- Three of these stand on a robot's deck and guide a parts tray as a person lowers it by hand.
- Tray: acetal, 20 mm thick, about 7 kg when full. Its edge has an open bay for each stop, 46 mm wide and 24 mm deep, with 6 mm inner corner radii.
- Two locating pins in the deck, 9 mm high, then fix the tray. Their noses accept an error of 2 mm sideways.
- Deck: 4 mm steel with two M4 threads for each stop, 16 mm apart along the tray's edge. Their line lies 11 mm from the bay's inner wall.
- The stops must act before the tray reaches the pins, and must not scratch it.
- Knocks from the tray; coolant drips.
- 300 a year.

The stop has to bring the tray within the 2 mm that the pins accept. A block of 20 x 44 mm leaves 1 mm to the bay's inner wall and 1 mm at each side, so a tray held against the stops always finds the pins.

It is 36 mm high. The tray meets it while still 27 mm above the pins' tips, and 16 mm still shows above the seated tray. A 2 mm chamfer round the top leads the tray on. The corners have a radius of 5 mm, inside the bay's 6 mm.

Acetal slides on the acetal tray without scratching it and isn't harmed by coolant. The block is milled from bar in two set-ups; 300 a year don't justify a mould.

Two 4.5 mm holes take M4 screws. Counterbores 8 mm wide and 6 mm deep sink the 4 mm heads by 2 mm, so the tray can't catch on them.

The part in FreeCAD (millimetres):

```python
"""Tray stop."""

import FreeCAD as App
import Part
from FreeCAD import Vector

TRAY_STOP = (20, 44, 36)
TRAY_STOP_PITCH = 16
STOP_BORE = (8, 6)
STOP_LEAD = 2
CLEAR = {2.5: 2.9, 3: 3.4, 4: 4.5, 5: 5.5, 6: 6.6, 8: 9, 10: 11}
DOWN = Vector(0, 0, -1)


def drill(shape, places, d, depth):
    return shape.cut([Part.makeCylinder(d / 2, depth, p, DOWN) for p in places])


def tray_stop_screw_points(z=0, x=0, ys=(0,)):
    return [Vector(x, y + side * TRAY_STOP_PITCH / 2, z) for y in ys for side in (-1, 1)]


stop = Part.makeBox(*TRAY_STOP, Vector(-TRAY_STOP[0] / 2, -TRAY_STOP[1] / 2, 0))
corners = [e for e in stop.Edges if abs(e.CenterOfMass.z - TRAY_STOP[2] / 2) < 0.01]
stop = stop.makeFillet(5, corners)
rim = [e for e in stop.Edges if e.CenterOfMass.z > TRAY_STOP[2] - 0.01]
stop = stop.makeChamfer(STOP_LEAD, rim)
stop = drill(stop, tray_stop_screw_points(TRAY_STOP[2]), CLEAR[4], TRAY_STOP[2])
stop = drill(stop, tray_stop_screw_points(TRAY_STOP[2]), *STOP_BORE)

result = stop
Part.show(result)
```
